On our hand-operated punch press, two turrets bring a punch and its die under the ram. A tapered plunger then locks each turret at its rim. This part is the socket that the plunger enters, at each of twelve stations per turret.

The turrets are grey cast iron, 328 and 320 mm across. Each station has a radial hole in the rim, 15 mm across and 9.5 mm deep. Measured from the rim, the plunger's hardened cone is 12 mm across at the rim, tapers at 20° included and reaches 8 mm in. A spring seats it with about 55 N.

Punch and die have 0.15 mm of clearance a side, so the sockets must not wear loose in ten years of a dusty, unheated shop. In the upper turret, a spring 8.4 mm across must pass through the socket for replacement.

We need 4,800 a year.

A hard plunger seating directly in cast iron would wear its hole and let the punch wander from its die. So the socket is a separate bush of 16MnCr5, turned, case-hardened and ground: a hard bore over a tough core.

It is 15.03 mm outside, so the 0.03 mm of interference holds it in the 15 mm hole without a screw. The inner end has a lead chamfer to start it.

The bore follows the plunger's 20° cone, from 11.8 mm at the mouth to 8.65 mm at the inner end. It runs right through. The plunger therefore seats on its flanks, with 1.5 mm free beyond its tip, and the 8.4 mm spring passes with 0.25 mm to spare.

The bush is 9 mm long, so its mouth lies 0.5 mm below the rim. Across half its width the smaller rim curves away by 7.5² / (2 × 160) = 0.18 mm, so the flat face stays inside the rim all round.

The part in build123d (millimetres):

```python
"""Socket bush. The hardened socket that a lock plunger enters; the origin lies at the turret's rim, and Z points outward."""

import math
from build123d import *

PRESS = 0.03
SOCKET_BUSH_D = 15
SOCKET_D, SOCKET_TAPER, SOCKET_L, SOCKET_DEPTH = 12, 10, 9, 9.5


def half_section(*points):
    """The outline (r, z) of a piece that is turned about Z; a third number rounds that corner."""
    with BuildSketch(Plane.XZ, mode=Mode.PRIVATE) as section:
        with BuildLine():
            Polyline(*[point[:2] for point in points], close=True)
        make_face()
        for r, z, radius in (point for point in points if len(point) == 3):
            fillet(near(section, (r, z)), radius)
    return section.sketch


def near(sketch, *points):
    return [sketch.vertices().sort_by_distance(tuple(Vector(p)))[0] for p in points]


SOCKET_SLOPE = math.tan(math.radians(SOCKET_TAPER))

r, face = (SOCKET_BUSH_D + PRESS) / 2, SOCKET_L - SOCKET_DEPTH
with BuildPart() as bush:
    revolve(half_section(*[(SOCKET_D / 2 + z * SOCKET_SLOPE, z) for z in (face, -SOCKET_DEPTH)],
                         (r - 0.5, -SOCKET_DEPTH), (r, 1 - SOCKET_DEPTH), (r, face - 0.3), (r - 0.3, face)), Axis.Z)

result = bush.part
```
